Hidden inside a toy robot's forearm, this piece joins the upper arm's ball to the turning hand. Origin at the ball's centre, z toward the hand, in mm.
- Ball: 6.4 on a 3.6 neck. It goes in by hand, its neck bends up to 70° toward +x, and it must hold 70 N.
- Forearm sleeve, ABS, pushed on afterwards: radius 4.25 from z = −3 to −1.1, up to 5.6 beyond, then a 12.1 bore from z = 7.3, with a flat at x = −5.5. It must not turn on this piece.
- Soft pad, 5 across, between ball and wrist peg, from z = 2.3 to 5.2.
- Wrist peg: 3.9 shank, head 5.1 × 1.2. It goes in from the ball's side, turns freely and carries the hand's 70 N pull.
- The hand's base starts at z = 9.6.
- 400,000 a year are needed.

The joint must go together by hand and then never open, so I use two spring jaws that the sleeve locks. ABS springs enough for one assembly and cements to the sleeve.

The jaws are 4.8 mm wide and 1 mm thick, and their lips catch the ball by 0.75 mm a side. Over the 9.5 mm from lip to root that strains them by 3 × 1 × 0.75/(2 × 9.5²) = 1.2 %. A lead-in at the tips guides the ball.

The peg's 5.1 mm head spreads the 4.9 mm gap by only 0.1 mm a side, drops into a 5.4 mm bore and bears on a ledge at z = 6.2. The pad follows, so one squeeze gives friction at both elbow and wrist.

The jaws' round seats would be undercut in a plain mould. Two windows in the base let the core reach them from the hand's side. A flat on the base keys it to the sleeve, and its end at z = 9.3 leaves the hand 0.3 mm of room.

CAD program (FreeCAD, mm):

```python
"""Elbow socket. It holds wrist peg, pad and elbow ball. Its jaws spring over each of them, and can't open again once it is home in the forearm."""

import math
import FreeCAD as App
import Part
from FreeCAD import Vector

SIDES = 1, -1  # the two jaws' sides, along y
DRAFT = 1
PLAY = 0.1  # a side, round the peg's shank
CUFF = 11  # elbow ball to wrist
ELBOW_BALL = 6.4
ELBOW_CATCH = 0.75
JAW_W, JAW_T, JAW_R, JAW_TIP, JAW_HEAD, JAW_LOCK = 4.8, 1, 4.25, -2.9, 0.6, -1.1  # two spring jaws; the forearm's throat locks them from JAW_LOCK to the tip
JAW_LEAD = 0.65  # length of the lead-in before the lips
SOCKET_Z, SOCKET_PILLAR, SOCKET_FLAT = 7.3, (3.9, 1.8, 1.9), 5.4  # the jaws' root; half length, half waist and tip of the pad's guide; the flat that clocks it
SOCKET_BORE, PEG_LEDGE = 5.4, 6.2
HAND_D = 12
HAND_IN = 1.4
PEG_D = 3.9
PEG_FLOAT = 0.3


def tan(angle):
    return math.tan(math.radians(angle))


def turned(profile):
    """A body of revolution about z from a closed line of (radius, z), with its seam at -x."""
    points = [Vector(-radius, 0, z) for radius, z in profile]
    face = Part.Face(Part.makePolygon(points + points[:1]))
    return face.revolve(Vector(0, 0, 0), Vector(0, 0, 1), 360)


SOCKET_END = CUFF - HAND_IN - PEG_FLOAT


def along_arm(y, wide, high, tip, root):
    """A drafted block along z: wide by high at z = tip, and thicker at z = root."""
    more = (root - tip) * tan(DRAFT / 2)
    x, z = wide / 2, high / 2
    wedge = Part.makeWedge(-x, tip, -y - z, -y - z - more, -x - more,
                           x, root, -y + z, -y + z + more, x + more)
    return wedge.rotated(Vector(0, 0, 0), Vector(1, 0, 0), 90)


def socket_windows():
    """Openings in the socket's base, through which the mould reaches the seats of the jaws."""
    low, high = SOCKET_PILLAR[1], JAW_R - JAW_T
    return [along_arm(side * (low + high) / 2, JAW_W + 0.4, high - low, JAW_HEAD, CUFF) for side in SIDES]


def socket_seat():
    r = ELBOW_BALL / 2 + 0.02
    middle = r * math.sqrt(0.5)
    arc = Part.Arc(Vector(0, 0, -r), Vector(-middle, 0, -middle), Vector(-r, 0, 0)).toShape()
    lines = Part.makePolygon([
        Vector(-r, 0, 0),
        Vector(-r - 0.01, 0, JAW_HEAD + 0.2),
        Vector(0, 0, JAW_HEAD + 0.2),
        Vector(0, 0, -r),
    ])
    face = Part.Face(Part.Wire([arc] + lines.Edges))
    return face.revolve(Vector(0, 0, 0), Vector(0, 0, 1), 360)


lip, r = ELBOW_BALL / 2 - ELBOW_CATCH, HAND_D / 2
half, wide, tip = SOCKET_PILLAR

socket = along_arm(0, JAW_W, 2 * JAW_R, JAW_TIP, SOCKET_Z + 1)
socket = socket.common(turned(((0, JAW_TIP), (JAW_R - 0.3, JAW_TIP), (JAW_R - 0.02, JAW_TIP + 0.3), (JAW_R, JAW_LOCK + 0.1), (r, JAW_LOCK + 3.5), (r, CUFF), (0, CUFF))))

# the gap between the jaws, with its lead-in
gap = [(lip + ELBOW_CATCH + 0.1, JAW_TIP - 0.1), (lip, JAW_TIP + JAW_LEAD), (lip, CUFF)]
points = [Vector(-JAW_W, y, z) for y, z in gap + [(-y, z) for y, z in gap[::-1]]]
socket = socket.cut(Part.Face(Part.makePolygon(points + points[:1])).extrude(Vector(2 * JAW_W, 0, 0)))
socket = socket.cut(socket_seat())

socket = socket.fuse(along_arm(0, 2 * half, 2 * wide + 0.6, tip, SOCKET_Z + 1))  # guides the pad, and stops the ball
socket = socket.fuse(turned(((0, SOCKET_Z), (r - 0.3, SOCKET_Z), (r - 0.02, SOCKET_Z + 0.3), (r, SOCKET_END), (0, SOCKET_END))))
socket = socket.cut(Part.makeBox(2, HAND_D, CUFF, Vector(-SOCKET_FLAT - 2, -HAND_D / 2, 0)))
for window in socket_windows():
    socket = socket.cut(window)
socket = socket.cut(along_arm(0, PEG_D - 1.2, 2 * lip, PEG_LEDGE - 1, CUFF))

peg = PEG_D / 2 + PLAY
bore = turned(((0, tip - 0.1), (SOCKET_BORE / 2 + 0.3, tip - 0.1), (SOCKET_BORE / 2, tip + 0.3), (SOCKET_BORE / 2 - 0.05, PEG_LEDGE), (peg, PEG_LEDGE), (peg + 0.05, CUFF), (0, CUFF)))
socket = socket.cut(bore.rotated(Vector(0, 0, 0), Vector(0, 0, 1), 90))  # turns the seam into the open slot

result = socket.removeSplitter()
Part.show(result)
```
